The rear end of each 12 mm air cylinder in a slide table needs a tight cap, 12,000 a year, for 0.7 MPa at -10 to 60 °C. Measured inward from the body's rear face, the cap bears on a circlip whose inner face is at 2 mm, sits in a 13 mm mouth that ends at 3.5 mm, and seals in the bore beyond with an O-ring of 10 mm inside diameter and 1 mm cord. A 2.85 mm air hole enters the bore's side at 11 mm and must stay open; the piston comes back to 26.2 mm at most, and the bore between should hold as little dead air as possible.

Left empty, the bore behind the piston would hold more air than the 10 mm stroke itself. So the cap grows a nose 17 mm long, 10.2 mm across at its root, which leaves a 0.9 mm ring for air from the side hole. It ends 0.7 mm short of the piston.

The load is only 79 N, so moulded acetal serves. A 7 mm core from the outer face leaves the nose a wall of 1.7 mm and a floor of 2 mm, so it cools evenly. The flange is thicker, at 2.9 mm round the core. Draft is 1 degree on the nose and in the core, and half a degree on the 5 mm spigot that carries the O-ring; the flange's short rim has none.

The O-ring groove is turned after moulding, so no parting line crosses its seat. Its root is 10.4 mm, which squeezes the 1 mm cord to 0.8 mm. The flange is 1.3 mm thick in a 1.5 mm space. That play lets the circlip spring into its groove, and air pressure then takes it up.

The part in CadQuery (millimetres):

```python
"""Head cap. z = 0 is its outer face, 2 mm inside the body's rear face, and z runs inward."""

from math import radians, tan
import cadquery as cq

lead_in = 0.3
rear_mouth_l = 3.5
ring_margin = 1
end_play = 0.2  # lets the circlip spring into its groove; the air then presses the cap against it
ring_t = 1
flange_d = 12.9
o_groove_d = 10.4
o_groove_w = 1.5
o_groove_land = 1.3
cap_flange_d, cap_spigot_d = 12.8, 11.72
cap_l, cap_spigot_l, cap_nose_d, cap_core_d, cap_floor, cap_draft = 23.5, 5, 10.2, 7, 2, 1
cap_flange_l = rear_mouth_l - ring_margin - ring_t - end_play


def cap_blank():
    """The head cap as moulded, hollow from its outer face; its nose fills dead room and leaves the air a way round it."""
    slope, nose_l = tan(radians(cap_draft)), cap_l - cap_flange_l - cap_spigot_l
    spigot = cq.Solid.makeCone(
        cap_spigot_d / 2 + cap_spigot_l * slope / 2, cap_spigot_d / 2, cap_spigot_l, pnt=cq.Vector(0, 0, cap_flange_l)
    )
    nose = cq.Solid.makeCone(
        cap_nose_d / 2, cap_nose_d / 2 - nose_l * slope, nose_l, pnt=cq.Vector(0, 0, cap_l - nose_l)
    )
    core = cq.Solid.makeCone(cap_core_d / 2, cap_core_d / 2 - (cap_l - cap_floor) * slope, cap_l - cap_floor)
    return (
        cq.Workplane("XY")
        .circle(cap_flange_d / 2)
        .extrude(cap_flange_l)
        .union(cq.Workplane(obj=spigot))
        .faces(">Z")
        .edges()
        .chamfer(lead_in)
        .union(cq.Workplane(obj=nose))
        .cut(cq.Workplane(obj=core))
        .edges("%CIRCLE")
        .filter(lambda e: e.Center().z > cap_l - cap_floor - 0.01)
        .fillet(cap_floor / 2)
    )


o_groove = (
    cq.Workplane("XY")
    .workplane(offset=cap_flange_l + o_groove_land)
    .circle(flange_d)
    .circle(o_groove_d / 2)
    .extrude(o_groove_w)
)

result = cap_blank().cut(o_groove)
```
